This part joins the head of a wafer exchange robot to its lifting, turning shaft. Depths count from the head's underside.

- Head: an 18 mm spigot, 1.85 mm long; four M3 screws on a 23.5 mm circle, at 45° to the flats.
- Tube adapter: 17.9 mm across, 6 mm high, its top at 2 mm within 0.02 mm, since O-rings seal on it. It has two flats 16 mm apart, centred at 5 mm; feet 15.9 mm across reach 3 mm lower.
- Shaft: 16 mm, ending at 11 mm, with opposite flats 0.5 mm deep at 16 and 37 mm.
- Cover: a 32 mm hole. Air is drawn in through the gap, which must not change with height. The sheet's inner face lies at 43.5 mm with the head at its highest.
- The spindle's top lies at 48 mm with the head at its lowest.
- Loads: 1.24 N m tilting; 4 N m twisting if an arm is caught.
- ISO class 3; 60 a year.

Length comes first. At full height the hub must still reach through the cover's hole, past 43.5 mm, and at the bottom it must miss the spindle at 48 mm. A 46 mm hub does both. At 29 mm across it leaves an even 1.5 mm air gap.

It is turned from stainless 304, which needs no coating where air is drawn past it. Top face, adapter seat and 16 mm H7 bore are cut in one chucking, so the head sits square to the shaft.

The seat is 18 mm across and 8 mm deep. Its shoulder holds the 6 mm adapter 2 mm below the top, and is kept within 0.02 mm for the O-rings.

Four M4 set screws press on the shaft's flats. Even if they took the whole tilting moment without the bore's help, it would load them with 1.24 / 0.021 = 59 N a level. A caught arm gives 4 / 0.0075 = 533 N, or 133 N sideways on each screw. Two more hold the adapter.

The M3 threads lie midway between seat and rim, with 1.25 mm of metal each side.

The model, in build123d:

```python
"""Hub."""

from math import cos, radians, sin
from build123d import *

UP = (0, 0, 1)
DOWN = (0, 0, -1)
LEFT = (0, -1, 0)
STANDING = (Align.CENTER, Align.CENTER, Align.MIN)
PITCH = {2: 0.4, 3: 0.5, 4: 0.7, 5: 0.8}
THREAD_DEPTH = {2: 5, 3: 7, 4: 9, 5: 10}
DRILL_POINT = 0.3
LEAD_IN = 0.5
SHAFT_D = 16
HUB_D, ADAPTER_SCREW_DROP = 29, 5
HUB_L = 46
HUB_PCD = 23.5
HUB_SCREW_DROP = (16, 37)
HUB_SEAT_D, HUB_SEAT_L = 18, 8


def at(point, way=UP, across=None):
    """A place whose z axis points along way, and whose x axis along across."""
    return Location(Plane(origin=point, x_dir=across, z_dir=way))


def polar(radius, angle):
    return radius * cos(radians(angle)), radius * sin(radians(angle))


def bolt_circle(diameter, start=45, count=4):
    return [polar(diameter / 2, start + 360 * k / count) for k in range(count)]


def drill(points, way, diameter, depth):
    with Locations(*[at(point, way) for point in points]):
        Cylinder(diameter / 2, depth, align=STANDING, mode=Mode.SUBTRACT)


def blind(points, way, diameter, depth):
    """Holes that end in the drill's point."""
    drill(points, way, diameter, depth)
    with Locations(*[at(point, way) * Pos(0, 0, depth) for point in points]):
        Cone(diameter / 2, 0, DRILL_POINT * diameter, align=STANDING, mode=Mode.SUBTRACT)


def tap(points, way, size, depth=None):
    """Blind threads, drilled three pitches deeper."""
    depth = depth or THREAD_DEPTH[size]
    blind(points, way, size - PITCH[size], depth + 3 * PITCH[size])
    drill(points, way, size, depth)


def turn(*profile, mode=Mode.ADD):
    """Revolves a closed outline of (diameter, height) about z, in the open part."""
    with BuildSketch(Plane.XZ) as section:
        with BuildLine():
            Polyline(*[(d / 2, z) for d, z in profile], close=True)
        make_face()
    revolve(section.sketch, Axis.Z, mode=mode)


with BuildPart() as hub:
    turn((SHAFT_D, -HUB_L), (HUB_D, -HUB_L), (HUB_D, 0), (HUB_SEAT_D, 0), (HUB_SEAT_D, -HUB_SEAT_L), (SHAFT_D, -HUB_SEAT_L))
    chamfer(hub.edges().group_by(Axis.Z)[0], LEAD_IN)
    drill([(0, HUB_D / 2, -drop) for drop in (ADAPTER_SCREW_DROP, *HUB_SCREW_DROP)], LEFT, 4, HUB_D)
    tap([(x, y, 0) for x, y in bolt_circle(HUB_PCD)], DOWN, 3)

result = hub.part
```
